In a robot's wrist, a strain wave reducer has to turn an aluminium housing, but their screw patterns do not match. We need the piece between them; 200 a year.

The reducer's output face is 70 mm across. It has a 50 mm spigot, 2 mm long, and sixteen M3 threads only 6 mm deep on a 62 mm circle. Facing it, 11 mm away, is the floor of a 71 mm recess in the housing. That floor is 7 mm thick, with a 12 mm reamed hole in the middle and six 6.6 mm holes on a 24 mm circle.

The reducer goes in from the side with this piece already on it. After that, only the housing's far side can be reached with a key. Peak torque is 74 N·m, in both directions, and the two axes must line up.

The order of assembly decides the layout. Sixteen M3 screws fix the hub to the reducer on the bench, with their heads sunk 3.5 mm so that the hub can lie flat on the housing. Then six M6, driven through the housing's floor, pull the two together. For them the hub has through threads 8.5 mm long.

Friction carries the torque. At about 11 kN a screw, the M6 hold 6 × 11,000 × 0.15 × 0.012 = 120 N·m, against 74. The M3, on a larger circle, hold more. Threads this short and this loaded call for steel, so it is C45.

A recess 50 mm wide and 2.5 mm deep takes the reducer's spigot, and a 12 mm pilot enters the housing. They face opposite ways, so the hub is turned in two holdings: first the recess, its face and the rim; then, with the rim in soft jaws bored in place and the finished face against their step, the pilot and the other face. The pilot must run true to the recess within 0.02 mm, and the two faces must be parallel within 0.02 mm, which keeps the axes in line.

CAD program (OpenSCAD, mm):

```openscad
// J5 hub. Its axis is z: it lies on the housing's floor at z = 30, with the pilot below, and meets the reducer's face at z = 41.

$fn = 96;
eps = 0.01;

CLEAR_M3 = 3.4;
LEAD_IN = 0.8;
PLAY = 0.04;
J5_OUT_D = 70;
J5_SPIGOT = 50;
WRIST_X = 41;
// a steel hub is screwed to the J5 reducer on the bench; its pilot centres it, and six M6, driven through the housing's floor, clamp it to the housing for 120 N m
J5_HUB_X = 30;
J5_FLOOR_X = 23;
J5_HUB_PILOT = 12;
J5_HUB_RECESS = 2.5;

module ring(circle, count, first = 0) {
    for (k = [0 : count - 1])
        rotate([0, 0, first + 360 * k / count])
            translate([circle / 2, 0, 0])
                children();
}

module J5_OUT_BOLTS() {
    ring(62, 16, 11.25) children();
}

module J5_HUB_BOLTS() {
    ring(24, 6, 30) children();
}

// The profile of a pilot that slides into a seat of diameter d, from its chamfered tip at z0 to its shoulder at z1.
function pilot_profile(d, z0, z1) =
    let (r = (d - PLAY) / 2)
    [[r - 0.5, z0], [r, z0 + 0.5], [r, z1]];

J5_HUB_PROFILE = pilot_profile(J5_HUB_PILOT, J5_FLOOR_X + 1, J5_HUB_X);

module blank() {
    rotate_extrude()
        polygon(concat(
            [[0, J5_HUB_PROFILE[0][1]]],
            J5_HUB_PROFILE,
            [[J5_OUT_D / 2, J5_HUB_X], [J5_OUT_D / 2, WRIST_X], [0, WRIST_X]]
        ));
}

// H7, with a lead-in
module bore(d, depth) {
    r = d / 2;
    rotate_extrude()
        polygon([
            [0, -depth], [r, -depth], [r, -LEAD_IN],
            [r + LEAD_IN, 0], [r + LEAD_IN, eps], [0, eps]
        ]);
}

difference() {
    blank();

    translate([0, 0, WRIST_X])
        bore(J5_SPIGOT, J5_HUB_RECESS);

    translate([0, 0, J5_HUB_X - eps]) {
        // counterbores
        J5_OUT_BOLTS()
            cylinder(d = 6, h = 3.5 + eps);

        // screw holes
        J5_OUT_BOLTS()
            cylinder(d = CLEAR_M3, h = WRIST_X - J5_HUB_X + 2 * eps);

        // housing threads
        J5_HUB_BOLTS()
            cylinder(d = 6, h = WRIST_X - J5_HUB_X - J5_HUB_RECESS + 2 * eps);
    }
}
```
